- Holds the M6 jack screw that tensions a robot arm's lifting belt.
- It sits on one wall of a 70 mm square steel tube with 6 mm corner radius. The screw runs parallel to the tube and pushes the belt's anchor along it, exactly on the belt's middle line. That line lies 8 mm inside the tube's edge on the buffer's side.
- The anchor's end face reaches from the wall to 20 mm out.
- The belt's teeth pass 18.8 mm from the wall.
- On one side, a 20 mm polyurethane buffer stands parallel to the screw, its axis 23 mm from the belt's middle line.
- A lock nut, 10 mm across flats, bears on the lug.
- Load: 2.5 kN along the screw while tensioning.
- Painted with the arm; 400 a year.

The lug lives in a gap between wall, belt and buffer, so I start with the screw's axis. At 8 mm from the wall, the lock nut's corners turn with 2 mm to spare, and the screw lands well inside the anchor's end face.

The block stands 15 mm out and clears the belt's teeth by 3.8 mm. Across the belt it is lopsided: 8 mm from the axis toward the buffer, flush with the tube's edge and 5 mm clear of the buffer, and 14 mm the other way to lengthen the weld. It is 12 mm thick, two diameters of M6 thread.

The tube's rounded corner leaves 16 mm of the lug's width on the flat. There 2.5 kN × 8 mm = 20 N m bends a 16 × 12 mm section to 52 MPa. Sawn S235 flat bar does that and welds well to the tube. The thread is cut before the lug is welded on, since the tube's wall, 8 mm from the axis, leaves no room for a drill chuck. A screw keeps the paint out of it.

The part in build123d (millimetres):

```python
"""Jack lug. The origin lies on the screw's axis, half way through the thickness; the tube's wall is at x = 8, and the buffer stands toward +y."""

from build123d import *

RIGHT, BACK, UP = Vector(1, 0, 0), Vector(0, 1, 0), Vector(0, 0, 1)
DOWN = -UP
CUT = Mode.SUBTRACT


def about(middle, half):
    return (middle - half, middle + half)


JACK_LUG = ((-7, 8), (-14, 8), 12)


def facing(point, way, x_dir=None):
    """A place whose z points that way."""
    return Plane(point, x_dir=x_dir or (BACK if abs(Vector(way).X) > 0.5 else RIGHT), z_dir=way).location


def slab(x, y, z, mode=Mode.ADD):
    with Locations((min(x), min(y), min(z))):
        Box(abs(x[1] - x[0]), abs(y[1] - y[0]), abs(z[1] - z[0]), align=Align.MIN, mode=mode)


def boss(points, way, d, length, mode=Mode.ADD):
    with Locations(*(facing(p, way) for p in points)):
        Cylinder(d / 2, length, align=(Align.CENTER, Align.CENTER, Align.MIN), mode=mode)


def drill(points, way, d, depth):
    boss(points, way, d, depth, CUT)


with BuildPart() as part:
    slab(*JACK_LUG[:2], about(0, JACK_LUG[2] / 2))
    drill([(0, 0, JACK_LUG[2] / 2)], DOWN, 6, JACK_LUG[2])

result = part.part
```
